Ten of these sit on the backs of the fingers of one exoskeleton glove, on knit cloth, so 100 are needed a year. Each does two jobs. It holds down a flat bending sensor that slides lengthwise, and it carries a brass sleeve, 3 mm across and 6 mm long, for the line that straightens the finger. With the finger's back as datum, the sensor is 6.4 mm wide and 0.5 mm thick; in places it runs in a clear sheath 7.1 mm wide, whose top is 0.95 mm up. The fingers are 18 to 20 mm thick, with the joint axis in their middle. The line pulls 1.3 N on a straight finger and must then give at least 15 N mm at the middle joint of a 20 mm finger; bent, it pulls up to 2.7 N and presses the sleeve toward the finger.

The sensor decides the inside and the line's lever the height. The tunnel is 7.4 by 1.2 mm, which leaves the sheath 0.15 mm at each side and 0.25 mm above. Both mouths flare by 0.4 mm, so the strip threads easily and bends over no sharp edge.

Over the tunnel lies a 1 mm roof with a shallow trough for the sleeve. The line then runs 3.7 mm above the finger, 13.7 mm from the middle joint, and gives 1.3 × 13.7 = 18 N mm. As the line presses the sleeve down, a trough 0.6 mm deep with glue is enough.

The underside is a saddle of 10 mm radius. Thin feet, 1.2 mm thick, reach 40 degrees round each side and can be sewn over and glued to the knit.

I print it in solid PLA, standing on end in 0.1 mm layers. Saddle, tunnel and trough are then upright walls and need no support.

The part in FreeCAD (millimetres):

```python
"""Guide bridge."""

import math
import FreeCAD as App
import Part
from FreeCAD import Vector

BRIDGE_W, BRIDGE_L, BRIDGE_ROOF, BRIDGE_SADDLE_R = 10, 6.5, 1, 10
BRIDGE_FOOT, BRIDGE_FOOT_ANGLE = 1.2, 40  # thickness of the feet, and how far round the finger they reach
TUNNEL_W, TUNNEL_H, TUNNEL_MOUTH = 7.4, {"plain": 1.6, "guide": 1.2}, 0.4  # only film and sheath pass, no pin or wire
SEAT_RISE, SEAT_W = 0.6, 4
SLEEVE_D = 3
SLEEVE_PLAY = 0.05
kind = "guide"


def block(width, z_min, z_max):
    return Part.makeBox(width, BRIDGE_L, z_max - z_min, Vector(-width / 2, -BRIDGE_L / 2, z_min))


def rod(radius, z):
    return Part.makeCylinder(radius, BRIDGE_L, Vector(0, -BRIDGE_L / 2, z), Vector(0, 1, 0))


def mouth(width, height, y):
    x, z = width / 2, height / 2
    return Part.makePolygon([Vector(-x, y, -z), Vector(x, y, -z), Vector(x, y, z), Vector(-x, y, z), Vector(-x, y, -z)])


top, reach = TUNNEL_H[kind] + BRIDGE_ROOF, 2 * BRIDGE_SADDLE_R

# feet
spread = reach * math.tan(math.radians(BRIDGE_FOOT_ANGLE))
apex = Vector(0, -BRIDGE_L / 2, -BRIDGE_SADDLE_R)
wedge = Part.Face(Part.makePolygon([apex, apex + Vector(spread, 0, reach), apex + Vector(-spread, 0, reach), apex]))
feet = rod(BRIDGE_SADDLE_R + BRIDGE_FOOT, -BRIDGE_SADDLE_R).common(wedge.extrude(Vector(0, BRIDGE_L, 0)))

body = block(BRIDGE_W, -2, top)
corners = [
    e for e in body.Edges
    if abs(e.CenterOfMass.z - top) < 1e-6 and abs(abs(e.CenterOfMass.x) - BRIDGE_W / 2) < 1e-6
]
part = body.makeFillet(0.5, corners).fuse(feet).removeSplitter()

if kind == "guide":
    part = part.fuse(block(SEAT_W, top - SEAT_RISE, top + SEAT_RISE)).removeSplitter()
    part = part.cut(rod(SLEEVE_D / 2 + SLEEVE_PLAY, top + SLEEVE_D / 2))

part = part.cut(rod(BRIDGE_SADDLE_R, -BRIDGE_SADDLE_R))
part = part.cut(block(TUNNEL_W, -TUNNEL_H[kind], TUNNEL_H[kind])).removeSplitter()

for way in (-1, 1):  # both mouths are flared, so that the strip is easily threaded and bends over no edge
    outer = mouth(TUNNEL_W + 2 * TUNNEL_MOUTH, 2 * (TUNNEL_H[kind] + TUNNEL_MOUTH), way * BRIDGE_L / 2)
    inner = mouth(TUNNEL_W, 2 * TUNNEL_H[kind], way * (BRIDGE_L / 2 - TUNNEL_MOUTH))
    part = part.cut(Part.makeLoft([outer, inner], True, True))

result = part.removeSplitter()
Part.show(result)
```
